Above each drive motor of a small robot, a bracket carries one side of the main circuit board, with under 2 N of boards on the pair plus the push of plugging in connectors. Taking the axle's height and the robot's middle plane as datum, the motor's flat top is 21 mm up; a 1.2 mm upright plate on the motor's face has its outside 36 mm out and its top edge 19.5 mm up. The motor's two upper M3 holes are 15.5 mm up and 15.5 mm fore and aft, its 22 mm round pilot stands out to 36.8 mm, and a wheel turns from 42 mm outward. The board's underside is 26 mm up, with M2.5 screws 17 mm out and 21 mm fore and aft; its holes on the right are slots, 4.1 mm long across the robot. One design must serve left and right, 600 a year.

The bracket has to find its height from the motor and its side position from the upright plate, so it is an angle: a top that lies on the motor and a leg outside the plate. It is laser cut from 1.2 mm aluminium 5052-H32 and bent once.

The bend's inside starts 0.3 mm above the plate's top edge, so the corner does not hold the leg off. The motor's upper screws clamp leg and plate together. Their holes are 3.8 mm, which lets the top settle on the motor with the bend up to 0.4 mm out.

The leg ends 11 mm above the axle, and a 12 mm radius cut clears the pilot by 1 mm. Two ears, 12 mm wide, reach beyond the motor's edges and hold 4.2 mm holes for clinched standoffs, 5 mm long, which bring the board to its height.

The piece is the same fore and aft, so turned half round it fits the other side.

The model, in build123d:

```python
"""Deck, as it stands on the left.

x runs outward from the robot's middle plane, y to the rear from the axle; z = 0 is the motor's flat top, 21 mm above the axle.
AXLE_Z, DECK_Z and DECK_LEG_Z count from the floor.
"""

from build123d import *

TYRE_D = 48
AXLE_Z = TYRE_D / 2
MOTOR_W = 42
MOTOR_HOLES = 31
PILOT_D = 22
SHEET_T = 1.2
BEND_R = 1.2
BEND_OUT = BEND_R + SHEET_T
SIDE_X = 36
DECK_Z = AXLE_Z + MOTOR_W / 2
DECK_LEG_Z, DECK_HOLE_D, EAR_W, SUPPORT_X, SUPPORT_Y = 35, 3.8, 12, 17, 21
SUPPORTS = [(x, y) for y in (-SUPPORT_Y, SUPPORT_Y) for x in (SUPPORT_X, -SUPPORT_X)]
STANDOFF_D = 4.2
CUT = Mode.SUBTRACT


def about(middle, width):
    return middle - width / 2, middle + width / 2


def corners(sketch, *points):
    return [sketch.vertices().sort_by_distance((x, y, 0))[0] for x, y in points]


def both_sides(*points):
    return [(side * x, y) for x, y in points for side in (-1, 1)]


def bend_section(at, angle):
    """A quarter ring about a bend's centre, which starts at the angle."""
    with BuildSketch() as ring:
        with Locations(Location(at, angle)):
            Circle(BEND_OUT)
            Circle(BEND_R, mode=CUT)
            Rectangle(BEND_OUT, BEND_OUT, align=Align.MIN, mode=Mode.INTERSECT)
    return ring.sketch


def deck_sketch():
    """The left deck's top, with an ear for each of its two standoffs."""
    with BuildSketch() as top:
        with Locations((SUPPORT_X, 0)):
            Rectangle(SIDE_X - BEND_R - SUPPORT_X, MOTOR_W, align=(Align.MIN, Align.CENTER))
            SlotCenterToCenter(2 * SUPPORT_Y, EAR_W, rotation=90)
        fillet(corners(top, *[(SUPPORT_X + EAR_W / 2, y) for y in about(0, MOTOR_W)]), 1.5)
        with Locations(*[at for at in SUPPORTS if at[0] > 0]):
            Circle(STANDOFF_D / 2, mode=CUT)
    return top.sketch


def deck_leg_sketch():
    """The leg about the axle: it takes the motor's upper screws with play enough for the bend, and clears the pilot."""
    foot, top = DECK_LEG_Z - AXLE_Z, DECK_Z - BEND_R - AXLE_Z
    with BuildSketch() as leg:
        with Locations((0, (foot + top) / 2)):
            Rectangle(MOTOR_W, top - foot)
        fillet(leg.vertices().group_by(Axis.Y)[0], 2)
        Circle(PILOT_D / 2 + 1, mode=CUT)
        with Locations(*both_sides((MOTOR_HOLES / 2, MOTOR_HOLES / 2))):
            Circle(DECK_HOLE_D / 2, mode=CUT)
    return leg.sketch


# an angle on each side carries the main board: it lies on its motor and against its side plate, and the board's slots on the right take up the bends' tolerance
with BuildPart() as deck:
    extrude(deck_sketch(), SHEET_T, dir=(0, 0, 1))
    extrude(Plane.XZ * bend_section((SIDE_X - BEND_R, -BEND_R), 0), MOTOR_W / 2, both=True)
    extrude(Plane.YZ.offset(SIDE_X) * Pos(0, AXLE_Z - DECK_Z) * deck_leg_sketch(), SHEET_T, dir=(1, 0, 0))

result = deck.part
```
